- One of four bolts that hold a circuit board in a gripper; the board hangs on their tips.
- Datum: the inner face of a sliding aluminium plate, 9 mm thick, that carries the bolt. z points to the board.
- In the plate: a recess 14 across and 2 deep, with a hole for a countersunk M5 x 16 screw from behind.
- On the way: a lug with a slot 12.6 wide. With the slide closed, its near face is at z = 11.
- Board: a slot 13 wide that begins at z = 42 and is 12 deep. The slide's stroke is 10 mm, and open, the bolt must be clear of the board.
- Load: 98 N across the tip, which is twice the rated share.
- It slides in and out dry, many times a day, and must not score the board's aluminium frame.
- 240 a year.

Brass C360 runs dry against aluminium without scoring it, and turns quickly, which counts at 240 a year.

- The bolt is 12 mm across and 51 mm long, so it enters the board by 9 mm when closed. After the 10 mm stroke it stands 1 mm clear.
- The last 3 mm taper by 1.5 mm per side, to find the slot.
- A collar, 22 mm across and 10 high, fills the space before the lug and leaves 1 mm. It shortens the free length: 98 N x 35 mm / 170 mm³ = 20 MPa at its face.
- The collar is also a wide foot. 98 N x 45 mm = 4.4 N m, and over its 11 mm radius the screw sees only 400 N.
- A spigot of 13.96 x 1.7 mm centres the bolt in the recess, and never touches bottom, so the collar seats.

An M5 thread, 11 deep, takes the screw. The bolt is turned and parted off, then spigot and thread follow in a collet; tumbling removes the burrs.

The model, in FreeCAD:

```python
"""Lock bolt. Origin under its collar, which seats on the lock plate."""

import FreeCAD as App
import Part
from FreeCAD import Vector

Z = Vector(0, 0, 1)
PITCH = {3: 0.5, 4: 0.7, 5: 0.8, 6: 1.0, 8: 1.25, 12: 1.75}
TAP_DRILL = {3: 2.5, 4: 3.3, 5: 4.2, 6: 5.0, 8: 6.8, 12: 10.2}
SLIP = 0.04
LOCK_X = 294
BOLT_D = 12
BOLT_COLLAR = (22, 10)
BOLT_SPIGOT = (14, 2)
LUG_X = 243


def drill(shape, point, out, d, depth):
    return shape.cut(Part.makeCylinder(d / 2, depth, point, out * -1))


def tap(shape, point, out, m, depth):
    """A blind thread, with its core hole 2.5 pitches deeper."""
    shape = drill(shape, point, out, m, depth)
    return drill(shape, point, out, TAP_DRILL[m], depth + 2.5 * PITCH[m])


(collar, t), (spigot, deep), long = BOLT_COLLAR, BOLT_SPIGOT, LOCK_X - LUG_X
bolt = Part.makeCylinder((spigot - SLIP) / 2, deep - 0.3, Vector(0, 0, 0.3 - deep))
bolt = bolt.multiFuse([
    Part.makeCylinder(collar / 2, t - 1),
    Part.makeCone(collar / 2, collar / 2 - 1, 1, Vector(0, 0, t - 1)),
    Part.makeCylinder(BOLT_D / 2, long - 3 - t, Vector(0, 0, t)),
    Part.makeCone(BOLT_D / 2, BOLT_D / 2 - 1.5, 3, Vector(0, 0, long - 3)),
]).removeSplitter()
bolt = tap(bolt, Vector(0, 0, 0.3 - deep), Z * -1, 5, 11)

result = bolt
Part.show(result)
```
